This piece joins a moulded handle to the hot wall of a pressure cooker's pan; there are two per cooker, so 200,000 a year. It must keep the handle off the wall and stop it from twisting.

Take x outward along the handle screw's axis, from the plane where the handle seats, and z up.

- Pan: a vertical cylinder of 106 mm radius, its axis at x = −114.5, wall 3.25 mm. It has two 5.1 mm holes, radial, 6.5° either side of centre at z = 3, for 5 mm rivets of 6 mm grip. Their tails form on your side, 3 mm high.
- Handle: drawn on by one M5 screw whose tip reaches x = −1.5. Its root will be cored to suit you, and can hide a body 25 mm high, 45 mm wide at the top and 34 mm at the bottom.
- Load: 100 N up or down, 90 mm out from the seating plane.

The wall reaches 121 °C, with a gas flame below.

At this number a die casting in aluminium A380 pays for its tool, and gives the curved back, the hollow and the key in one piece.

The body is a shallow dish, open towards the handle. Its floor is 2.7 mm thick: with the 3.25 mm pan wall, that fills the rivets' 6 mm grip. The rivet tails lie inside the dish, below the seating plane. The side walls are 2 mm at the rim and have 2° of draft or more.

A square key, 11 mm across and 10 mm long, stands out of the middle and takes the twist. It is tapped from its end, so the M5 screw has 11.5 mm of thread.

The body is 24 mm high, so bending works about an edge 12 mm from the screw: 100 × 90 / 12 = 750 N, or 53 MPa in the screw. The face is wider at the top than at the bottom, and its upper part steps back 1 mm for a lip on the handle.

CAD program (FreeCAD, mm):

```python
"""Bracket."""

import math

import FreeCAD as App
import Part
from FreeCAD import Vector

PAN_R = 106
BRACKET_X = 114.5
BRACKET_TOP, BRACKET_BOTTOM, BRACKET_H, BRACKET_CORNER = 44, 33, 24, 4
BRACKET_STEP, BRACKET_STEP_Z = 1, 7
BRACKET_WALL, BRACKET_FLOOR, BRACKET_FILLET = 2, 2.7, 0.8
KEY_W = 11
KEY_H = 11
KEY_L = 10
KEY_CORNER = 2
RIVET_GRIP = 6
RIVET_HOLE = 5.1
RIVET_ANGLE = 6.5
RIVET_Z = 3
SCREW_D = 5
SCREW_TAP = 13.5
DRAFT = 2
FAR = 60


def rounded(points, corner, grow):
    """A closed outline with rounded corners, grown all round."""
    outline = Part.makePolygon(points + points[:1])
    return outline.makeOffset2D(-corner).makeOffset2D(corner + grow)


def bracket_outline(x=0, grow=0):
    """The bracket's face, in the yz plane."""
    return rounded(
        [
            Vector(x, -BRACKET_BOTTOM / 2, -BRACKET_H / 2),
            Vector(x, BRACKET_BOTTOM / 2, -BRACKET_H / 2),
            Vector(x, BRACKET_TOP / 2, BRACKET_H / 2),
            Vector(x, -BRACKET_TOP / 2, BRACKET_H / 2),
        ],
        BRACKET_CORNER,
        grow,
    )


def behind_step():
    """All that lies behind the bracket's face, which steps back for a lip on the handle."""
    profile = Part.makePolygon([
        Vector(-FAR, -FAR, -FAR),
        Vector(0, -FAR, -FAR),
        Vector(0, -FAR, BRACKET_STEP_Z),
        Vector(-BRACKET_STEP, -FAR, BRACKET_STEP_Z),
        Vector(-BRACKET_STEP, -FAR, FAR),
        Vector(-FAR, -FAR, FAR),
        Vector(-FAR, -FAR, -FAR),
    ])
    return Part.Face(profile).extrude(Vector(0, 2 * FAR, 0))


def key_outline(x, grow=0):
    return rounded(
        [
            Vector(x, -KEY_W / 2, -KEY_H / 2),
            Vector(x, KEY_W / 2, -KEY_H / 2),
            Vector(x, KEY_W / 2, KEY_H / 2),
            Vector(x, -KEY_W / 2, KEY_H / 2),
        ],
        KEY_CORNER,
        grow,
    )


def key():
    """The square key that a handle slides over, tapering along x."""
    length = KEY_L + BRACKET_X - PAN_R + 1
    grow = length * math.tan(math.radians(DRAFT))
    return Part.makeLoft([key_outline(KEY_L), key_outline(KEY_L - length, grow)], True, True)


def pan(radius):
    """A round of the pan's axis, with its seam on the side away from the bracket."""
    cylinder = Part.makeCylinder(radius, 2 * BRACKET_H, Vector(0, 0, -BRACKET_H))
    cylinder.rotate(Vector(0, 0, 0), Vector(0, 0, 1), 180)
    cylinder.translate(Vector(-BRACKET_X, 0, 0))
    return cylinder


def bracket_casting():
    depth = BRACKET_X - PAN_R + 4
    shrink = depth * math.tan(math.radians(2 * DRAFT))
    pocket = Part.makeLoft(
        [bracket_outline(0, -BRACKET_WALL), bracket_outline(-depth, -BRACKET_WALL - shrink)],
        True,
        True,
    ).cut(pan(PAN_R + BRACKET_FLOOR))

    grow = depth * math.tan(math.radians(DRAFT))
    body = Part.makeLoft([bracket_outline(), bracket_outline(-depth, grow)], True, True)
    body = body.cut(pocket).common(behind_step()).fuse(key())

    # the pocket's floor is the only cylinder so far
    edges = [
        edge
        for face in body.Faces
        if isinstance(face.Surface, Part.Cylinder)
        for edge in face.Edges
    ]
    return body.makeFillet(BRACKET_FILLET, edges).cut(pan(PAN_R))


bracket = bracket_casting()
for diameter, depth in ((SCREW_D - 0.8, FAR), (SCREW_D, SCREW_TAP)):
    bracket = bracket.cut(
        Part.makeCylinder(diameter / 2, depth, Vector(KEY_L, 0, 0), Vector(-1, 0, 0))
    )

for s in (-1, 1):
    rivet = Part.makeCylinder(
        RIVET_HOLE / 2,
        2 * RIVET_GRIP,
        Vector(PAN_R + BRACKET_FLOOR - RIVET_GRIP, 0, RIVET_Z),
        Vector(1, 0, 0),
    )
    rivet.rotate(Vector(0, 0, 0), Vector(0, 0, 1), s * RIVET_ANGLE)
    rivet.translate(Vector(-BRACKET_X, 0, 0))
    bracket = bracket.cut(rivet)

result = bracket
Part.show(result)
```
